Two B-section V-belts bring an engine's 40 N m, at up to 1,800 rpm, to a gearbox shaft. This is the driven pulley.

Positions along the shaft, from the sleeve face that the hub rests on:
- shaft: 20 mm, ending at 54 mm, with a 6 × 6 × 45 mm key from 4.5 to 49.5 mm;
- clamping: an M8 screw and a 23 mm washer on the shaft's end, together 9.3 mm high, which must press on the hub and shouldn't stick out;
- belts: middle planes at 16 and 35 mm;
- gearbox bolt heads: up to 0.7 mm behind the datum, all round the shaft.

The belts may load the shaft with 1.5 kN in all; count on 2.5 times the driving pull. One hundred a year, used outdoors.

Shaft load sets the diameter. On a 125 mm belt circle 40 N m needs 640 N, and 2.5 times that is 1.6 kN, too much. An outside diameter of 170 mm puts the belts at about 163 mm: 490 N of pull and 1.2 kN on the shaft.

Cast iron is good to run belts on, and a sand casting needs only a pattern at this volume. The rim and hub are joined by one 9 mm web at the outer end. The hollow between them opens inboard and tapers, so it draws without a core. It stays as cast, so the pulley is balanced afterwards.

The turned grooves are 16.2 mm wide with a 34 degree angle, and leave 6 mm of rim beneath. The rim starts at 4 mm, clear of the bolt heads.

The hub ends at 56 mm, 2 mm past the shaft, so the washer clamps it. A 30 mm recess, 10 mm deep, hides washer and screw.

The model, in build123d:

```python
"""Input pulley. z runs outward along the shaft from the gearbox's middle; the sleeve face that the hub rests on is at z = 90."""

import math
from build123d import *

BEARINGS = {"6204": (20, 47, 14), "6205": (25, 52, 15), "32009": (45, 75, 20), "32010": (50, 80, 20), "HK 2020": (20, 26, 20), "K 20x24x13": (20, 24, 13), "HK 1412": (14, 20, 12)}
KEY_W = 6
KEY_WAY = 2.8
SHAFT_D, SHAFT_BORE, SHAFT_BEARING_W = BEARINGS["6204"]
PULLEY_R, PULLEY_Y, GROOVE_Y, GROOVE_W, GROOVE_DEPTH, GROOVE_ANGLE = 85, (94, 156), (106, 125), 16.2, 14.5, 34  # ISO 4183, B section, for datum diameters to 190
GROOVE_EDGE = 0.5
PULLEY_NOSE_Y, PULLEY_SEAT_Y = 90, 146


def C(size):
    return chamfer, size


def R(size):
    return fillet, size


def outline(*corners, plane=Plane.XY):
    """A polygon whose corners may carry a chamfer C(...) or a radius R(...)."""
    points = [c[:2] for c in corners]
    if sum(a[0] * b[1] - b[0] * a[1] for a, b in zip(points, points[1:] + points[:1])) < 0:
        points.reverse()
    with BuildSketch(plane) as sketch:
        Polygon(*points, align=None)
        for x, y, (ease, size) in (c for c in corners if len(c) == 3):
            ease(sketch.vertices().sort_by_distance((x, y, 0))[0], size)
    return sketch.sketch


def section(*corners):
    """Half the section of a round piece, as (radius, z)."""
    return outline(*corners, plane=Plane.XZ)


def belt_groove(y, *ease):
    floor = GROOVE_W / 2 - GROOVE_DEPTH * math.tan(math.radians(GROOVE_ANGLE / 2))
    return [(PULLEY_R, y - GROOVE_W / 2, *ease), (PULLEY_R - GROOVE_DEPTH, y - floor), (PULLEY_R - GROOVE_DEPTH, y + floor), (PULLEY_R, y + GROOVE_W / 2, *ease)]


(y0, y1), bore, nose, rim = PULLEY_Y, SHAFT_D / 2, PULLEY_NOSE_Y, PULLEY_R - GROOVE_DEPTH - 6
grooves = [corner for y in GROOVE_Y for corner in belt_groove(y, C(GROOVE_EDGE))]
with BuildPart() as pulley:
    revolve(section((bore, nose, C(0.5)), (20, nose), (23, y1 - 9, R(5)), (rim - 2, y1 - 9, R(5)), (rim, y0), (PULLEY_R, y0, C(0.5)),
                    *grooves, (PULLEY_R, y1, R(6)), (15, y1, C(1)), (15, PULLEY_SEAT_Y), (bore, PULLEY_SEAT_Y)), Axis.Z)
    with Locations((bore + KEY_WAY, 0, 0)):
        Box(KEY_W, KEY_W, 2 * y1, align=(Align.MAX, Align.CENTER, Align.CENTER), mode=Mode.SUBTRACT)

result = pulley.part
```
